This piece joins a satellite receiver with compass to the top of a drone's mast, and closes the housing from below. Datum: centre of the housing's rim, z up, y toward the tail.

The mast is a tube, 12 mm outside and 10 mm inside, leaning 15° from plumb toward the tail. Its end is centred at (0, −10.4, −3.4). A 2.3 mm hole in its +x side, 7 mm from the end, is there to fix its heading.

The receiver is 40 × 40 × 4 mm and 25 g, and an adhesive foam pad on its underside holds it down. It lies level and square to the axes, centred on z. Its socket, 7 × 4 × 3 mm, hangs below at y = −9, and the lead goes down the mast.

The cap is a hexagon, 70.5 mm across flats inside. It is held by 2.9 mm tapping screws at z = 7, through the flats at 30° and 210°. Nothing magnetic may be used. Outdoors, −20 to 50 °C; 80 a year.

A level floor on a leaning socket would need a moulding tool with a slanted core, or several milling set-ups. At 80 a year I print it in PA12 powder, which is also non-magnetic.

The floor is a 3 mm hexagon, 0.3 mm inside the cap all round. Below it a 19 mm boss takes 11 mm of the mast in a 12.3 mm bore, so there is room for adhesive. Above the mast's end the bore narrows to 10 mm: the step is the stop, and the receiver's socket hangs in the opening with its lead.

Heading matters for a compass. A small boss on the +x side has a 1.75 mm pilot for a screw that enters the mast's hole. On the floor a fence 1.5 mm high holds the receiver square with 0.3 mm of play. Two blocks, 11 mm high, reach the cap's inside and have 2.3 mm pilots, 9 mm deep, for its screws.

CAD program (CadQuery, mm):

```python
"""Antenna base."""

import math
import cadquery as cq

ARM_Z = 593
PLATE_T = 2
PLATE_GAP = 42
LOWER_Z = ARM_Z - PLATE_GAP / 2 - PLATE_T
MAST_Y = 168
MAST_LEAN = 15
MAST_D = 12
MAST_WALL = 1
MAST_TO = 130
MAST_SOCKET_D = 17
MAST_PEGS = (60, 123)
MAST_PEG_BOSS = (6, 10.6)
TAPPING_PILOT = 2.3
TAPPING_DEPTH = 9
SMALL_PILOT = 1.75
HEAD_Y = 212
HEAD_Z = 701
HEAD_R = 43
HEAD_CORNER = 14
HEAD_H = 19
HEAD_WALL = 2
HEAD_BASE_T, HEAD_SCREW_Z, HEAD_BOSS, HEAD_SOCKET = 3, 7, (9, 10, 11), 11
GNSS_SIZE = (40, 40, 4)
GNSS_FENCE = (0.3, 1.5, 1.5)
UP = (True, True, False)

HEAD_FLAT = HEAD_R * math.cos(math.radians(30))
HEAD_SCREW_ANGLES = (30, 210)
MAST_HEAD_D = MAST_SOCKET_D + 2


def head_plate(inset, thickness):
    corner_d = 2 * (HEAD_FLAT - inset) / math.cos(math.radians(30))
    return (
        cq.Workplane("XY")
        .polygon(6, corner_d)
        .extrude(thickness)
        .edges("|Z")
        .fillet(HEAD_CORNER - inset)
    )


lean = math.radians(MAST_LEAN)
mast_end = cq.Plane(
    origin=(
        0,
        MAST_Y - HEAD_Y + MAST_TO * math.sin(lean),
        LOWER_Z + PLATE_T - HEAD_Z + MAST_TO * math.cos(lean),
    ),
    xDir=(1, 0, 0),
    normal=(0, math.sin(lean), math.cos(lean)),
)

# the mast socket, cut off level with the top of the plate
above = cq.Workplane("XY", origin=(0, 0, HEAD_BASE_T)).box(2 * HEAD_R, 2 * HEAD_R, 2 * HEAD_H, centered=UP)
socket = cq.Workplane(mast_end).circle(MAST_HEAD_D / 2).extrude(HEAD_SOCKET, both=True).cut(above)

screw_bosses = (
    cq.Workplane("XY")
    .polarArray(HEAD_FLAT - HEAD_WALL - HEAD_BOSS[0] / 2, HEAD_SCREW_ANGLES[0], 360, 2)
    .box(*HEAD_BOSS, centered=UP)
)
base = socket.union(head_plate(HEAD_WALL + 0.3, HEAD_BASE_T)).union(screw_bosses)

# the fence squares the compass with the craft
play, width, height = GNSS_FENCE
floor = cq.Workplane("XY", origin=(0, 0, HEAD_BASE_T))
base = base.union(
    floor.box(GNSS_SIZE[0] + 2 * (play + width), GNSS_SIZE[1] + 2 * (play + width), height, centered=UP)
).cut(
    floor.box(GNSS_SIZE[0] + 2 * play, GNSS_SIZE[1] + 2 * play, HEAD_H, centered=UP)
)

screw_bore = (
    cq.Workplane("YZ", origin=(HEAD_FLAT - HEAD_WALL, 0, HEAD_SCREW_Z))
    .circle(TAPPING_PILOT / 2)
    .extrude(-TAPPING_DEPTH)
)
for angle in HEAD_SCREW_ANGLES:
    base = base.cut(screw_bore.rotate((0, 0, 0), (0, 0, 1), angle))

base = base.cut(
    cq.Workplane(mast_end).circle((MAST_D + 0.3) / 2).extrude(-HEAD_SOCKET)
).cut(
    cq.Workplane(mast_end).circle(MAST_D / 2 - MAST_WALL).extrude(HEAD_SOCKET, both=True)
)

mast_peg = cq.Workplane(
    cq.Plane(
        origin=mast_end.toWorldCoords((MAST_PEG_BOSS[1], 0, MAST_PEGS[1] - MAST_TO)),
        xDir=(0, 1, 0),
        normal=(1, 0, 0),
    )
)
base = base.union(
    mast_peg.circle(MAST_PEG_BOSS[0] / 2).extrude(-(MAST_PEG_BOSS[1] - MAST_D / 2 - 1))
).cut(
    mast_peg.circle(SMALL_PILOT / 2).extrude(-MAST_D / 2)
)

result = base
```
